A coil housing slides round a knee between two rings. Parts of this kind stand on its side plates and run in a groove in each ring.

Distances are from the side plate's outer face:

- Side plate: acetal, 12.7 mm thick, with a 9.5 mm hole right through. Nothing may stand out inside.
- Ring face: 1.44 mm away.
- Groove: 19.05 mm wide on a mean radius of 137.8 mm, with its floor 7.79 mm away. A narrower slot runs along the middle of the floor and must not be entered.
- The housing should float endways by about 0.4 mm at each ring, and sideways by no more than 0.2 mm.
- Load: 100 N sideways on one part.
- It slides by hand, dry, and is non-magnetic.
- 40 a year.

The groove is curved, so a round head suits it: it touches each wall along a line and needs no matching curve. At 18.85 mm it has the allowed 0.2 mm of play, and it is far too wide for the slot in the floor. The head ends 7.39 mm from the side plate, 0.4 mm short of the floor.

Under the head, a neck of 12.7 mm diameter and 1.27 mm length seats on the plate. The shank fills the hole's 12.7 mm length and ends flush inside. It is knurled to 9.58 mm and pressed in, which saves a screw in a place nobody can reach later.

A push of 100 N acts about 4.4 mm from the plate and bends the shank with some 5 MPa. Acetal slides dry, and with 40 a year a plain turned piece is quickly made.

The part in FreeCAD (millimetres):

```python
"""Stud."""

import FreeCAD as App
import Part
from FreeCAD import Vector

IN = 25.4
PLATE = 0.375 * IN
PLAY, PRESS = 0.15, 0.08  # between sliding faces; interference of the press fits
END_CHAMFER = 0.4
BASE_L = 12 * IN
INSIDE_Y = BASE_L / 2 - PLATE
RING_T = 1.25 * IN
RECESS_W = 0.75 * IN
RECESS_H = 0.25 * IN
ARM_Y = INSIDE_Y - PLAY
ROD_L = 2 * (ARM_Y - RING_T)
HOLDER_L = 8.625 * IN
FRAME_T = 0.5 * IN
STUD_D = 9.5
STUD_NECK = 0.5 * IN
STUD_GAP = 0.05 * IN
END_PLAY = 0.4

STUD_HEAD, STUD_H = RECESS_W - 0.2, ROD_L / 2 + RECESS_H - END_PLAY - HOLDER_L / 2

head = Part.makeCylinder(STUD_HEAD / 2, STUD_H - STUD_GAP, Vector(0, 0, STUD_GAP))
neck = Part.makeCylinder(STUD_NECK / 2, STUD_GAP)
shank = Part.makeCylinder((STUD_D + PRESS) / 2, FRAME_T, Vector(0, 0, -FRAME_T))  # knurled
stud = head.multiFuse([neck, shank]).removeSplitter()

end_edges = [
    e
    for e in stud.Edges
    if e.BoundBox.ZMin > STUD_H - 0.01 or e.BoundBox.ZMax < -FRAME_T + 0.01
]
result = stud.makeChamfer(END_CHAMFER, end_edges)
Part.show(result)
```
